An upper floor inside a bench chiller carries its liquid tank, evaporator and valves, about 6 kg. Sizes in mm from the bench under the middle of the front: x right, y back, z up.
- Top face at z = 276; pipes below reach z = 263, and the fan, which runs back to y = 211, reaches z = 270. Side walls at x = ±121; a pipe rises past the deck's right side at y = 175, its near side at x = 99.5.
- It spans from the fan wall (y = 151.2) to the rear panel (y = 588.8), with M4 screws at x = -60 and 50, z = 286 on both.
- M4 from above: tank straps at x = ±12, y = 204 and 390; valve bracket at x = -78 and 18, y = 532. M4 from below: evaporator bracket at x = 78, y = 411 and 455. A 7.1 pipe-clip post at (87, 300).
- Passing through: a 34 hose cuff at (-26, 290); pipes up to 21.5 over their foam at (-82, 502), (22, 502), (-22, 553); grommets for 22 holes at (68, 200), (-82, 564).
- Cables are tied along both sides.
- 1,500 a year.

The deck hangs by its ends over 437.6 mm. With 60 N at the middle, a flat 1.2 mm sheet would sag about 17 mm. Folding 16 mm flanges up along both sides cuts that to about 0.2 mm, at roughly 45 MPa beside the cable-tie holes. They go up because pipes fill the room below.

The end flanges are 18 mm high and take the screws to the fan wall and rear panel. All four flanges come from one punched blank of galvanised DX51D, which needs no paint inside the cabinet.

At the rear, and under the straps and valve bracket, clinch nuts sit in 5.4 mm holes, since no spanner reaches there once the deck is in. The hose cuff gets a 36 mm hole; pipes and grommets share one size, 22 mm. Holes in the side flanges take the cable ties.

CAD program (build123d, mm):

```python
"""Deck."""

from build123d import *

X, Y, Z = Vector(1, 0, 0), Vector(0, 1, 0), Vector(0, 0, 1)
CUT = Mode.SUBTRACT
BOTH = (-1, 1)
D = 592
FLOOR = 22
T, T_HEAVY = 1.2, 2  # sheet; each inside bend radius is one thickness
CLEAR_M4 = 4.5
NUT_HOLE = 5.4
POST_HOLE = 7.1
BULKHEAD_Y = 32
CASE_Y, REAR_Y = BULKHEAD_Y - T, D - T - 0.8  # the side panels' flanges clear eight coats of powder
ROOM_Y1 = REAR_Y - T
BASE_Z = FLOOR + T_HEAVY
FLANGE = 16
STUD_X = 114
FIN_PITCH = 2
FINS = 85
COIL_X = -5
COIL_W = FINS * FIN_PITCH
SHROUD_Y = 150
FAN = Vector(COIL_X, SHROUD_Y + T, 180)
FAN_HOLES = 152
CLIP_ARM = 9
FEED_TEE = Vector(-30, 502, 350)
VALVE_OUT = 52
YOKE = 15
BYPASS, VALVE = (FEED_TEE + X * s * VALVE_OUT for s in BOTH)
ACCUMULATOR = Vector(-22, 553, 302)
ACCUMULATOR_D = 52
EVAPORATOR = Vector(30, 433, 371)
EVAPORATOR_SIZE = (74, 156, 55)
DECK_Z = 276
DECK_X0 = -108
DECK_X1 = 96
FOAM = 6
TANK, TANK_SIZE = Vector(17.5, 297, DECK_Z + FOAM), (136, 152, 156)
CUFF_D = 34
PORT_X = -82
PROBE_AT = 26
PUMP = Vector(-26, 290, 126)
MAINS_TIES = {name: Vector(DECK_X1 + 4.5, y, DECK_Z + 12) for name, y in (("rear", 470), ("middle", 355), ("front", 240))}
SENSOR_TIES = {name: Vector(DECK_X0 + 4.5, y, DECK_Z + 12) for name, y in (("rear", 500), ("corner", 410), ("middle", 320), ("front", 210))}
TIE_BAR = 9  # a cable tie goes round the bar between two holes, or between a hole and the edge


def at(point, axis=Z, across=None):
    return Plane(Vector(point), x_dir=across, z_dir=axis).location


def pattern(place, dx, dy, nx=2, ny=2):
    return [place * spot for spot in GridLocations(dx, dy, nx, ny).local_locations]


def behind(screws, grip=2 * T, side=0):
    """The seats of the clinch nuts that take these screws, or those of one side."""
    return [place * at(Z * -grip, -Z) for place in screws if place.position.X * side >= 0]


BULKHEAD_SCREWS = [at((s * 65, BULKHEAD_Y, 35), -Y) for s in BOTH]
REAR_SCREWS = [at((s * 85, REAR_Y, 35), Y) for s in BOTH]
COIL_SCREW_X = [COIL_X + s * (COIL_W / 2 + 12) for s in BOTH]
COIL_FRONT, COIL_REAR = ([at((x, y, z), way) for z in (70, 200, 330) for x in COIL_SCREW_X] for y, way in ((BULKHEAD_Y, -Y), (FAN.Y, Y)))
COIL_FOOT = [at((x, y, FLOOR), -Z) for x in COIL_SCREW_X for y in (68, 112)]
SIDE_FRONT, SIDE_REAR = ([at((s * STUD_X, y, z), way) for s in BOTH for z in (58, 250, top)] for y, way, top in ((CASE_Y, -Y, 345), (D, Y, 440)))
COVER_SCREWS = [at((s * 70, REAR_Y + T, 469), Y) for s in BOTH]
DECK_FRONT, DECK_REAR = ([at((x, y, DECK_Z + 10), Y) for x in (-60, 50)] for y in (FAN.Y + T, REAR_Y))
FAN_SCREWS = pattern(at(FAN + Y * 5, Y), FAN_HOLES, FAN_HOLES)
HOLD_DOWNS = [at((0, TANK.Y + s * (TANK_SIZE[1] / 2 + FOAM), DECK_Z), Z, Y * s) for s in BOTH]
HOLD_DOWN_HOLES = pattern(at((11, 0, T)), 0, 24, 1)
HOLD_DOWN_SCREWS = [place * hole for place in HOLD_DOWNS for hole in HOLD_DOWN_HOLES]
BRACKET_X, VALVE_PLATE = EVAPORATOR.X + EVAPORATOR_SIZE[2] + FOAM + T_HEAVY, FEED_TEE.Y + YOKE
BRACKET_SCREWS = pattern(at((BRACKET_X - 15, EVAPORATOR.Y, DECK_Z - T), -Z, Y), 44, 0, 2, 1)
VALVE_FEET = pattern(at((FEED_TEE.X, VALVE_PLATE + 15, DECK_Z + T_HEAVY)), 96, 0, 2, 1)
LINE_POST = at((87, 300, DECK_Z), -Z, X)
ACCUMULATOR_CLIP = at((ACCUMULATOR.X - ACCUMULATOR_D / 2 - FOAM - CLIP_ARM, VALVE_PLATE + T_HEAVY, 340), Y, X)
PUMP_FEET = pattern(at((PUMP.X, PUMP.Y, BASE_Z + T_HEAVY)), 138, 80)
NUTS = {
    "Base": behind(BULKHEAD_SCREWS + REAR_SCREWS, T + T_HEAVY) + behind(PUMP_FEET, 2 * T_HEAVY),
    "Bulkhead": behind(SIDE_FRONT),
    "Rear panel": behind(SIDE_REAR, D - ROOM_Y1) + behind(COVER_SCREWS),
    "Fan shroud": behind(FAN_SCREWS, 5 + T) + behind(DECK_FRONT),
    "Deck": behind(DECK_REAR + HOLD_DOWN_SCREWS) + behind(VALVE_FEET, T + T_HEAVY),
    "Evaporator bracket": behind(BRACKET_SCREWS, T + T_HEAVY),
    "Valve bracket": behind([ACCUMULATOR_CLIP], T_HEAVY),
    **{f"{hand} end plate": behind(COIL_FRONT + COIL_REAR, side=s) + behind(COIL_FOOT, T + T_HEAVY, s) for hand, s in (("Left", -1), ("Right", 1))},
}
WIRE_HOLE = Vector(68, 200, DECK_Z)
PROBE_HOLE = Vector(PORT_X, REAR_Y - PROBE_AT, DECK_Z)


def block(xs, ys, zs, mode=Mode.ADD):
    with Locations([tuple(sum(span) / 2 for span in (xs, ys, zs))]):
        Box(*(abs(b - a) for a, b in (xs, ys, zs)), mode=mode)


def holes(places, d):
    with Locations(*places):
        Cylinder(d / 2, 12, mode=CUT)


def tray(w, h, t=T, **flanges):
    """A sheet w x h outside, with flanges (height, length) folded up at the named sides."""
    r = 2 * t
    xs = (-w / 2 + r * ("left" in flanges), w / 2 - r * ("right" in flanges))
    ys = (-h / 2 + r * ("bottom" in flanges), h / 2 - r * ("top" in flanges))
    sides = {"right": (0, w, ys), "top": (90, h, xs), "left": (180, w, ys), "bottom": (270, h, xs)}
    with BuildPart() as sheet:
        block(xs, ys, (0, t))
        for side, (height, length) in flanges.items():
            angle, size, (a, b) = sides[side]
            plane = Plane.XZ.rotated((0, 0, angle))
            with BuildSketch(plane), Locations((size / 2 - r, r)):
                Circle(r)
                Circle(t, mode=CUT)
                Rectangle(r, r, align=(Align.MIN, Align.MAX), mode=Mode.INTERSECT)
            extrude(amount=min(length, b - a) / 2, both=True)
            with BuildSketch(plane), Locations((size / 2, r)):
                Rectangle(t, height - r, align=(Align.MAX, Align.MIN))
            extrude(amount=length / 2, both=True)
    return sheet.part


width, length = DECK_X1 - DECK_X0, ROOM_Y1 - FAN.Y
side, end = (FLANGE, length - 4 * T), (FLANGE + 2, width - 4 * T)
with BuildPart() as deck:
    add(Pos(DECK_X0 + width / 2, FAN.Y + length / 2, DECK_Z - T) * tray(width, length, left=side, right=side, top=end, bottom=end))
    holes([at(tie - Z * TIE_BAR / 2, X) for tie in (*MAINS_TIES.values(), *SENSOR_TIES.values())], CLEAR_M4)
    holes([at((PUMP.X, PUMP.Y, DECK_Z))], CUFF_D + 2)
    holes([LINE_POST], POST_HOLE)
    holes([at((p.X, p.Y, DECK_Z)) for p in (WIRE_HOLE, PROBE_HOLE, BYPASS, VALVE, ACCUMULATOR)], 22)
    holes(DECK_FRONT + BRACKET_SCREWS, CLEAR_M4)
    holes(NUTS["Deck"], NUT_HOLE)

result = deck.part
```
